A hub motor's axle is gripped between a sliding block and this part, below it. If the grip slips, the axle turns and tears its leads.

1. Axle: 16 mm diameter, flats 14 mm apart facing up and down, gripped over 36 mm of length.
2. The block's underside lies 2 mm below the axle's centre. Its slot, 16.1 mm wide, takes the upper 9 mm of the axle.
3. The block has four M6 holes, tapped 14 mm deep, 16 mm to each side of the axle's centreline and 9 mm to each side of mid length.
4. Motor torque: 13 N m peak. Tyre load: 300 N, 55 mm outboard of mid length.
5. The part dips through a bay 54 mm wide as the wheel drops.
6. 400 a year, indoors.

The grip has to come from squeezing the flats, so the cap must never touch the block. Its slot is 4.5 mm deep, which leaves a 0.5 mm gap when it bears on the axle.

Four M6 screws at 10 N m pull about 8.3 kN each, 33 kN in all. The tyre's moment is 300 x 0.055 = 16.5 N m; the clamp opens only at about 33 kN x 36 mm / 6 = 200 N m.

That pull bends the cap across the axle. With 15 mm of 6061-T6 under the slot the stress is about 174 MPa, below yield; with 10 mm it would be about 390 MPa and the cap would bend. Hence 19.5 mm overall. Counterbores 6.5 mm deep sink the screw heads. At 48 x 36 mm it passes the bay with 3 mm a side. It is milled in two set-ups.

The part in FreeCAD (millimetres):

```python
"""Axle cap. Stands clear of the block, so that its screws, tightened to 10 N m, squeeze the axle's flats.

The top face is at z = 0, 2.5 mm below the axle's centre; the axle runs along y, with its mid length at y = 0.
"""

import FreeCAD as App
import Part
from FreeCAD import Vector


def both(*points):
    """Each point at -y, then at +y."""
    return [(x, side * y) for x, y in points for side in (-1, 1)]


def corners(x, y):
    return both((-x, y), (x, y))


CLEAR = {3: 3.4, 4: 4.5, 5: 5.5, 6: 6.6, 8: 9, 10: 10.5}  # clearance holes
BASE_Z = 55
BASE_T = 8
UNDER_BASE = BASE_Z - BASE_T
WHEEL_D = 140
AXLE_Z = WHEEL_D / 2
SHANK_D = 16
FLATS = 14
DROOP = 18
BLOCK_W = 36
CAP_L = 48
CAP_H = 19.5
CAP_GAP = 0.5
CAP_SCREWS = corners(16, 9)
CAP_BORE = (11, 6.5)
WASHER = (30, 3)
BLOCK_Z = UNDER_BASE + WASHER[1] + DROOP

cap = Part.makeBox(CAP_L, BLOCK_W, CAP_H, Vector(-CAP_L / 2, -BLOCK_W / 2, -CAP_H))
cap = cap.makeFillet(4, [e for e in cap.Edges if e.BoundBox.ZLength > CAP_H / 2])

slot_w = SHANK_D + 0.1
slot_h = BLOCK_Z - CAP_GAP - AXLE_Z + FLATS / 2
cuts = [Part.makeBox(slot_w, BLOCK_W, slot_h, Vector(-slot_w / 2, -BLOCK_W / 2, -slot_h))]
for x, y in CAP_SCREWS:
    at = Vector(x, y, -CAP_H)
    cuts.append(Part.makeCylinder(CLEAR[6] / 2, CAP_H, at))
    cuts.append(Part.makeCylinder(CAP_BORE[0] / 2, CAP_BORE[1], at))

result = cap.cut(cuts).removeSplitter()
Part.show(result)
```
